- Limits the sideways drift of a conveyor belt, whose upright side wings otherwise rub on the edges of the roller tracks.
- Measure from the casing wall's inner face, and in height from the belt pins' normal centreline.
- With the belt centred, the pins' ends pass 21.5 mm from the wall. The ends are flattened, 5 mm high and 11 mm long, and follow each other every 63 mm. Only the pin that closes the belt has round ends, 8 mm across.
- The pins may ride up to 3 mm above their normal line.
- The wings clear the track edges by 5 mm when the belt is centred. They can slide up to 0.7 mm along the pins, either way.
- A track lies 15 mm below the pins' line, and a hold-down rail may lie 18 mm above it.
- The belt slides past at 51 mm/s, in either direction, in coolant with steel fines.
- 3000 a year: ten on each wall of 150 machines.

The pins' ends are the belt's outermost points, so they are what the guide touches. Its face stands 20 mm off the wall, 1.5 mm from a centred belt. The wings, which can slide 0.7 mm along the pins, then keep at least 5 − 1.5 − 0.7 = 2.8 mm from the tracks.

It is a flat S235 piece, 8 mm thick, laser cut with the profile in the plane of the sheet, so one cut makes both the face and its lead-ins. It is deburred, welded to the wall on edge and painted. The 8 mm matches the pin end's height plus its lift, 5 + 3; for this the guide's middle sits 1.5 mm above the pins' normal line. The closing pin's round ends overhang its edge by up to 1.5 mm and still bear on it.

The face is flat for 80 mm, longer than the 63 mm pitch, so a pin end is always beside it. At each end it falls back 8 mm over 30 mm. Even a belt that has drifted the full 5 mm meets a slope there and not a corner, whichever way it runs.

CAD program (FreeCAD, mm):

```python
"""Chain guide. It keeps the wings off the tracks' edges. Its back lies on the wall at y = 0, the belt toward -y; z = 0 is the middle of its thickness, 1.5 mm above the pins' normal centreline"""

import FreeCAD as App
import Part
from FreeCAD import Vector

HALF = 184
SHEET = 3
INSIDE = HALF - SHEET
PIN_L = 319
SIDE_PLAY, CHAIN_GUIDE, CHAIN_GUIDE_LEAD = 1.5, (140, 8), (30, 8)  # the pins' ends run along the guides


def outline(*points, z=0):
    corners = [Vector(x, y, z) for x, y in points]
    return Part.Face(Part.makePolygon(corners + corners[:1]))


(length, thick), (run, fall), face = CHAIN_GUIDE, CHAIN_GUIDE_LEAD, PIN_L / 2 + SIDE_PLAY - INSIDE
profile = outline(
    (-length / 2, 0),
    (-length / 2, face + fall),
    (-length / 2 + run, face),
    (length / 2 - run, face),
    (length / 2, face + fall),
    (length / 2, 0),
    z=-thick / 2,
)
guide = profile.extrude(Vector(0, 0, thick))

result = guide
Part.show(result)
```
